This part ties a probe's drive together between two 12.7 mm square rails, 75 mm long and centred 38.1 mm apart. Lengths run from the rails' front ends, offsets from the midline. An M3 bolt enters each rail's top at 52 mm. A 20 mm square solenoid housing, its corners rounded to 1.2 mm like the rails', starts at 71 mm; it takes M3 screws from below at 84 and 108 mm, and an M2.5 screw in each side at 86 mm, 7.5 mm above the rails' underside. On its far side a nut stands 1.5 mm proud. A lever's post stands 5.7 mm to the far side, with M2 screws at 53 and 62.5 mm and 2 mm dowels at 48.5 and 66.5 mm. The solenoid pulls against the post with up to 4.2 N. A 3 mm cable crossing underneath at 132 mm needs anchoring. Fifteen a year.

Everything here hangs on one floor between the rails, so a folded sheet does the work of several brackets. It is 1.2 mm 5052 aluminium, which bends to an inside radius of 1.2 mm, laser-cut and given five bends.

A 22 mm strap rises beside both rails and lies over their tops, so the rails' own bolts clamp it. The far wall runs on to 92 mm and stands 11.5 mm from the midline, which leaves room for the proud nut. On the near side a separate tab touches the housing at 10 mm. The housing is thus held from below and from both sides.

Bending shifts holes, so the flanges' 3.2 mm holes and the post's dowel seats are milled afterwards in one set-up. One seat is a hole and the other a slot, which forgives an error in the dowels' spacing.

A 16 mm tail reaches 133.5 mm, with a 1.5 x 2.5 mm slot for a tie that grips the cable.

CAD program (build123d, mm):

```python
"""Chassis. A channel between the rails, with a flange over each. The solenoid housing (COVER below) is screwed to the end of its far wall, and to a tab on the near side."""

import math
from build123d import *

CLEAR = {2: 2.2, 2.5: 2.9, 3: 3.4, 4: 4.5}  # ISO 273 clearance holes
DOWEL_SLIP = 2.02
DOWEL_FLOAT = 0.5  # the second dowel of each pair stands in a slot, so their pitch may be off by this much
CABLE_D = 3
RAIL = 12.7
RAIL_L = 75
RAIL_PITCH = 38.1
CHASSIS_T, STRAP_X, STRAP_L, RAIL_BOLT_X = 1.2, 38, 22, 52
TAIL_W, TAIL_END = 16, 133.5
TAIL_SLOT = (1.5, 2.5)  # a tie through it binds the cable crosswise under the tail's end
TAIL_SLOT_X = TAIL_END - CABLE_D - TAIL_SLOT[0] / 2
TAB_X, TAB_L, TAB_H, TAB_SCREW = 79, 13, 11, (86, 7.5)
WALL_ENDS = (RAIL_L, TAB_X + TAB_L)  # of the chassis' near and far wall
FLANGE_HOLE = 3.2  # ISO 273 fine, drilled after bending
COVER = 20
COVER_SCREWS = (84, 108)
LINK_T = 2
LINK_GAP = 0.1
LINK_Y = LINK_T / 2 + LINK_GAP  # near face of the levers that the post carries
POST_Y = LINK_Y + LINK_T + LINK_GAP
POST_T = 5
POST_SCREWS = (53, 62.5)
POST_DOWELS = (48.5, 66.5)
LOW = (Align.CENTER, Align.CENTER, Align.MIN)
TO_FRONT = Rot(90, 0, 0)
SIDES = (-1, 1)
RAIL_BOLTS = [(RAIL_BOLT_X, s * RAIL_PITCH / 2) for s in SIDES]
CHASSIS_SCREWS, CHASSIS_PINS = ([(x, POST_Y + POST_T / 2) for x in along] for along in (POST_SCREWS, POST_DOWELS))


def dowel_slot(pair, width):
    """The slot for the second dowel of a pair; it points at the first."""
    (x0, y0), (x, y) = pair
    with BuildSketch() as slot:
        with Locations((x, y)):
            SlotOverall(width + 2 * DOWEL_FLOAT, width, rotation=math.degrees(math.atan2(y - y0, x - x0)))
    return slot.sketch


def dowel_seats(pair, width, z, wall):
    """A reamed hole and a slot through the wall under z."""
    with BuildPart() as seats:
        with BuildSketch(Plane.XY.offset(z)):
            with Locations(pair[0]):
                Circle(width / 2)
            add(dowel_slot(pair, width))
        extrude(amount=-wall)
    return seats.part


def upstand(side, inside):
    """Section of the chassis' floor from its middle out to one wall."""
    t = CHASSIS_T
    near, far = side * inside, side * (inside + t)
    with BuildSketch() as section:
        with BuildLine():
            FilletPolyline((0, 0), (far, 0), (far, TAB_H), radius=2 * t)
            Line((far, TAB_H), (near, TAB_H))
            FilletPolyline((near, TAB_H), (near, t), (0, t), radius=t)
            Line((0, t), (0, 0))
        make_face()
    return section.sketch


t, inner, outer = CHASSIS_T, (RAIL_PITCH - RAIL) / 2, (RAIL_PITCH + RAIL) / 2
with BuildPart() as chassis:
    with BuildSketch(Plane.YZ.offset(STRAP_X)):
        with BuildLine():
            FilletPolyline((0, 0), (inner, 0), (inner, RAIL / 2), radius=2 * t)
            FilletPolyline((inner, RAIL / 2), (inner, RAIL), (outer, RAIL), radius=t)
            Line((outer, RAIL), (outer, RAIL + t))
            FilletPolyline((outer, RAIL + t), (inner - t, RAIL + t), (inner - t, RAIL / 2), radius=2 * t)
            FilletPolyline((inner - t, RAIL / 2), (inner - t, t), (0, t), radius=t)
            mirror(about=Plane.YZ)
        make_face()
    extrude(amount=STRAP_L)
    with Locations((STRAP_X + STRAP_L, 0, 0)):
        Box(TAIL_END - STRAP_X - STRAP_L, TAIL_W, t, align=(Align.MIN, Align.CENTER, Align.MIN))
    for side, end in zip(SIDES, WALL_ENDS):
        with BuildSketch(Plane.YZ.offset(STRAP_X)):
            add(upstand(side, inner - t))
        extrude(amount=end - STRAP_X)
    with BuildSketch(Plane.YZ.offset(TAB_X)):
        add(upstand(-1, COVER / 2))
    extrude(amount=TAB_L)
    with Locations(*[(x, 0) for x in COVER_SCREWS]):
        Hole(CLEAR[3] / 2)
    with Locations(*CHASSIS_SCREWS):
        Hole(CLEAR[2] / 2)
    with Locations(*RAIL_BOLTS):
        Hole(FLANGE_HOLE / 2)
    add(dowel_seats(CHASSIS_PINS, DOWEL_SLIP, t, t), mode=Mode.SUBTRACT)
    with Locations((TAIL_SLOT_X, 0, 0)):
        Box(*TAIL_SLOT, t, align=LOW, mode=Mode.SUBTRACT)
    with Locations(Pos(TAB_SCREW[0], 0, TAB_SCREW[1]) * TO_FRONT):
        Hole(CLEAR[2.5] / 2)

result = chassis.part
```
